A sprung bolt locks an indexing wheel by entering a slot; air draws it out. Distances are from the wheel's axis.

- The slots are 19.2 mm wide, with parallel flanks out to 117.7 mm; the rim is at 122 mm.
- The stroke is 15 mm, and withdrawn the bolt must clear the rim.
- A 20 mm guide bore runs from 128 to 157 mm. Before it, from 124 mm, sits a wiper for a 19 mm shaft.
- The spring is 14.5 mm across and, when locked, 35 mm long, with its outer end at 157 mm. It pushes with 35 to 64 N.
- A stem with an 8.025 x 13 mm spigot pulls from behind.
- The bolt alone locates the wheel, against 60 N m. Before it enters, the slot may stand 0.1 mm off to either side.
- It works at every tool change, near coolant. Volume: 200 a year.

This bolt decides how far the locked wheel can move. The nose is 19.17 mm, which leaves 0.015 mm a side in the slot. The head has as much again in its guide, so the locked wheel can move at least 0.03 mm a side there, and a little more as the bolt tilts. Its tip narrows by 0.4 mm a side over 1.5 mm, enough to find a slot that stands 0.1 mm off.

Shot, the tip is at 108 mm, so about 8 mm of full nose bears on the parallel flank. The torque gives 60 / 0.1136 = 528 N there, and the line contact sees 0.418 x √(528 x 210,000 / (8.2 x 9.585)) = 500 N/mm². I therefore turn the bolt from 16MnCr5, case-harden it, and grind nose and head about one axis. Withdrawn, it clears the rim by 1 mm.

The head is 19.97 mm and runs in the guide; the thinner nose runs through the wiper. A 15 mm bore from behind takes the spring inside the bolt. An 8 mm hole through the remaining 14 mm holds the stem by a press fit.

CAD program (build123d, mm):

```python
"""Lock bolt. Its tip is at z = 0, 108 mm from the wheel's axis when shot, and z points away from the wheel. A cup round the spring. Its nose runs in the wiper, its head in the guide."""

from build123d import *

RUN = 0.03
LEAD_IN = 0.5  # chamfer of a fitting bore
EDGE = 0.5  # chamfer of a turned rim
ROLLER_D = 19
SLOT_W = ROLLER_D + 0.2
BOLT_D = 20
BOLT_LEAD, BOLT_LEAD_L, BOLT_NOSE_L, BOLT_L, BOLT_BORE, BOLT_FLOOR = 0.4, 1.5, 20, 33.5, 15, 14
BOLT_SPIGOT = 8
ROOT_R = 0.5
DOWN = (Align.CENTER, Align.CENTER, Align.MAX)


def half_section(*points, plane=Plane.XZ):
    with BuildSketch(plane) as section:
        Polygon(*points, align=None)
    return section.sketch


def bore(d, depth):
    Cylinder(d / 2, depth, align=DOWN, mode=Mode.SUBTRACT)


def fitting_bore(d, depth):
    bore(d, depth)
    Cone(d / 2 - LEAD_IN, d / 2 + LEAD_IN, 2 * LEAD_IN, align=DOWN, mode=Mode.SUBTRACT)


def rims(builder, *diameters):
    """The circular edges of these diameters."""
    return [e for e in builder.edges().filter_by(GeomType.CIRCLE) if any(abs(2 * e.radius - d) < 0.001 for d in diameters)]


r, nose = (BOLT_D - RUN) / 2, (SLOT_W - RUN) / 2
with BuildPart() as bolt:
    revolve(half_section((0, 0), (nose - BOLT_LEAD, 0), (nose, BOLT_LEAD_L), (nose, BOLT_NOSE_L), (r, BOLT_NOSE_L + 1), (r, BOLT_L - EDGE),
                         (r - EDGE, BOLT_L), (0, BOLT_L)), Axis.Z)
    with Locations((0, 0, BOLT_L)):
        fitting_bore(BOLT_BORE, BOLT_L - BOLT_FLOOR)
        bore(BOLT_SPIGOT, BOLT_L)
    fillet(min(rims(bolt, BOLT_BORE), key=lambda e: e.center().Z), ROOT_R)

result = bolt.part
```
